Air at 1.5 m/s and up to 65 °C has to carry 8 W away from a nickel-plated copper plate, 48.5 mm long in the direction of flow and 68 wide. The air may come from either end. The fins are soldered to the plate's flat top face and may rise 7.5 mm above it. They may overhang the plate by 2 mm at the rear and not at the sides. The whole card has a mass limit, which leaves at most 28 g for this piece. The server builder's cost aim rules out machined blocks. One goes on each card, 100,000 a year.

I stack 34 stamped fins of aluminium 1050, 0.3 thick, at a pitch of 2. They fill 66.3 of the 68 mm and leave air gaps of 1.7. Each is 49.5 long and 7.2 high, so the faces add up to 34 x 2 x 49.5 x 7.2 = 24,000 mm². At 50 W/m²K, 8 W needs about 7 K there.

The metal is about 4.6 cm³, or 12.5 g. In copper it would be 41 g.

Each fin but the last has a foot flange 47 long that reaches the next fin, and together these make a closed sole for the solder. Two rows of flanges on top, each 6 long, hook into the neighbour and hold the pitch. The rest of the top stays open, and so do both ends, so the flow direction does not matter. The upper corners are rounded to 1.

Aluminium does not take soft solder readily, so the stack is nickel-plated.

The part in FreeCAD (millimetres):

```python
"""Fin stack. Zipped plates in x, y, stacked along z."""

import FreeCAD as App
import Part
from FreeCAD import Vector

FINS = 34
FIN_PITCH = 2
FIN_T = 0.3
FIN_L = 49.5
FIN_H = 7.2
FIN_R = 1
LOCK_ROWS = [(4.3, 10.3), (38.7, 44.7)]
SOLE = (0.5, 47.5)


def block(x, y, z):
    """A box between two values on each axis."""
    return Part.makeBox(x[1] - x[0], y[1] - y[0], z[1] - z[0], Vector(x[0], y[0], z[0]))


length = (FINS - 1) * FIN_PITCH
fin = Part.makeBox(FIN_L, FIN_H, FIN_T)
corners = [
    e
    for e in fin.Edges
    if e.CenterOfMass.y > FIN_H - 0.01 and abs(e.tangentAt(e.FirstParameter).z) > 0.9
]
fin = fin.makeFillet(FIN_R, corners)
fins = [fin.translated(Vector(0, 0, k * FIN_PITCH)) for k in range(FINS)]

parts = list(fins)
for span in LOCK_ROWS:  # each flange hooks into the next fin
    parts.append(block(span, (FIN_H - FIN_T, FIN_H), (0, length)))
stack = block(SOLE, (0, FIN_T), (0, length)).multiFuse(parts)

result = stack.removeSplitter()
Part.show(result)
```
